Dust box and water tank of a cleaning robot are each lifted out by a bar across a sunken pocket. Both use the same part: 200,000 a year.

- Pocket: 14 mm deep, 26 x 46 mm at its mouth and 25.7 x 45.7 mm at its floor, with 3 mm corners. It is moulded in clear polycarbonate.
- The bar spans the short way, in the middle. At least 17 mm must stay free on each side for a finger, and a fingertip must fit beneath.
- A lid closes over the pocket, so nothing may rise above its mouth.
- The full tank weighs about 0.7 kg; allow 20 N for a hasty pull.
- Wet and dusty hands, rinsing under the tap.
- It must never come loose.

A bar moulded in one with the pocket would leave an undercut beneath it. As a part of its own it is a simple bridge that a plain two-part mould can make, with the core reaching up between the legs.

It is 25.5 mm long, so it drops between the pocket's ends, and 13.8 mm high above its weld ridges, which keeps it at least 0.1 mm below the mouth. The width of 10 mm leaves 18 mm on each side. Under the bar there are 11.4 mm for a fingertip.

The bar is 2.4 mm thick. As a simple beam over 21.5 mm, 20 N gives 108 N mm, or about 12 MPa, far below what polycarbonate bears. I choose that plastic because it welds to the pocket. The two feet, each 2 x 10 mm, carry 0.5 MPa. That counts on a weld over the whole foot, but ultrasonic welding joins flat faces only in patches. So each foot has a ridge along its middle, 0.5 mm high and with a 60 degree tip, which melts first. Spread over the foot, it lifts the bar by less than 0.1 mm, so the bar stays below the mouth. The top edges are rounded by 0.8 mm, and so are the bar's two long lower edges: fingers pull on those, and sharp ones would bite. The core forms that, and the stress stays at about 12 MPa.

CAD program (build123d, mm):

```python
"""Grip bridge. Fingers hook under it. Its feet are welded on the pocket's floor."""

import math
from build123d import *

DRAFT = 0.6


def rect(x0, x1, y0, y1, r=0, grow=0):
    with BuildSketch() as outline:
        with Locations(((x0 + x1) / 2, (y0 + y1) / 2)):
            size = abs(x1 - x0) + 2 * grow, abs(y1 - y0) + 2 * grow
            RectangleRounded(*size, r + grow) if r else Rectangle(*size)
    return outline.sketch


def prism(sketch, z0, z1, draft=DRAFT, on=Plane.XY):
    """The sketch extruded from z0 to z1, narrowing toward z1 by the draft."""
    base, way, solids = on.offset(z0), on.z_dir * math.copysign(1, z1 - z0), []
    for face in sketch.faces():
        solid = Solid.extrude(base * face, way * abs(z1 - z0))
        walls = [f for f in solid.faces() if abs(f.normal_at().dot(way)) < 0.5]
        solids.append(solid.draft(walls, Plane(base.origin, z_dir=way), draft) if draft else solid)
    return Part(solids)


def pad(sketch, z0, z1, draft=DRAFT, on=Plane.XY):
    add(prism(sketch, z0, z1, draft, on))


def cut(*tools):
    add([solid for tool in tools for solid in tool.solids()], mode=Mode.SUBTRACT)


GRIP_DEPTH = 14
GRIP_L = 26
BRIDGE_W = 10
BRIDGE_T = 2.4
EDGE_R = 0.8
RIDGE_W, RIDGE_H = 0.6, 0.5  # a ridge under each foot, which melts first in the weld

half, under = GRIP_L / 2 - 0.25, GRIP_DEPTH - 0.2 - BRIDGE_T
side = BRIDGE_W / 2 - under * math.tan(math.radians(DRAFT))  # half the bar's width at its underside
with BuildPart() as bridge:
    pad(rect(-half, half, -BRIDGE_W / 2, BRIDGE_W / 2), 0, GRIP_DEPTH - 0.2)
    fillet(bridge.edges().group_by(Axis.Z)[-1], EDGE_R)
    # the room for fingers, which leaves the bar's long lower edges rounded
    bar = prism(rect(-side, side, under, GRIP_DEPTH, EDGE_R), -half, half, 0, Plane.YZ)
    cut(prism(rect(-half, half, -BRIDGE_W, BRIDGE_W, grow=-2), 0, under + 1) - bar)
    for x in (1 - half, half - 1):
        pad(rect(x - RIDGE_W / 2, x + RIDGE_W / 2, -BRIDGE_W / 2, BRIDGE_W / 2), 0, -RIDGE_H, 30)

result = bridge.part
```
